An air cylinder must rock a 10 mm shaft through this arm. Origin: the shaft's axis, in the plane of the rod knuckle's side face. The arm works beside that face, on the negative x side; y points rearward and z up.

The knuckle carries a 4 mm pin that stands 8 mm out of its face. The pin moves straight up and down at y = −24, from z = 0 when clamped to z = −9 when released. It pushes up with at most 80 N.

A table edge stands at y = 15, above z = 5, and must stay clear throughout the swing. The shaft has a 3 mm cross hole for a pin, 5 mm from the knuckle's face. The drive must not slip. One per machine, 150 a year.

The pin moves in a straight line while the arm swings, so its distance from the shaft grows from 24 to √(24² + 9²) = 25.6 mm. A round hole would jam. I give the arm a slot 4.1 mm wide and 8 mm long, which lets the pin's centre run from 23 to 27 mm.

The arm is 8 mm thick, centred on the cross hole, so it keeps 1 mm from the knuckle and takes 7 mm of the pin. It is milled from 6061 and anodised.

Torque is 80 × 24 = 1,920 N mm. A 3 mm pin pressed through arm and shaft carries it: 192 N at each side of the shaft, or 27 MPa in shear. A set screw could slip.

The profile tapers from 22 mm at the hub to 12 mm at the end. With 5 mm corner radii the hub sweeps within 13.5 mm, inside the table's 15 mm.

CAD program (FreeCAD, mm):

```python
"""Clamp lever, in its clamped position. Here x = 0 is the middle of its thickness, which lies at x = -5 from the knuckle's face."""

import FreeCAD as App
import Part
from FreeCAD import Vector

RIGHT = Vector(1, 0, 0)
SHAFT_BORE = 10.02
LEVER_L = 24
LEVER_T = 8
PRESS_SEAT = {2.5: 2.48, 3: 2.98, 4: 3.98, 5: 4.97, 8: 7.97}
PIN_SEAT = PRESS_SEAT[3]


def outline(points, radius, thickness):
    """A plate along x, drawn in y, z, with its corners rounded."""
    corners = [Vector(-thickness / 2, y, z) for y, z in points]
    plate = Part.Face(Part.makePolygon(corners + corners[:1])).extrude(RIGHT * thickness)
    edges = [e for e in plate.Edges if e.BoundBox.XLength > thickness / 2]
    return plate.makeFillet(radius, edges)


def oblong(width, height, centre, thickness):
    """A round-ended slot along x, its width along y."""
    x = -thickness / 2
    y, z = centre
    r = height / 2
    d = width / 2 - r
    a, b = Vector(x, y - d, z - r), Vector(x, y + d, z - r)
    c, e = Vector(x, y + d, z + r), Vector(x, y - d, z + r)
    wire = Part.Wire([
        Part.LineSegment(a, b).toShape(),
        Part.Arc(b, Vector(x, y + d + r, z), c).toShape(),
        Part.LineSegment(c, e).toShape(),
        Part.Arc(e, Vector(x, y - d - r, z), a).toShape(),
    ])
    return Part.Face(wire).extrude(RIGHT * thickness)


lever = outline([(11, -11), (11, 11), (-8, 11), (-LEVER_L - 9, 6), (-LEVER_L - 9, -6), (-8, -11)], 5, LEVER_T)
lever = lever.cut(Part.makeCylinder(SHAFT_BORE / 2, LEVER_T, Vector(-LEVER_T / 2, 0, 0), RIGHT))
lever = lever.cut(oblong(8, 4.1, (-LEVER_L - 1, 0), LEVER_T))
lever = lever.cut(Part.makeCylinder(PIN_SEAT / 2, 2 * LEVER_L, Vector(0, 0, -LEVER_L)))

result = lever
Part.show(result)
```
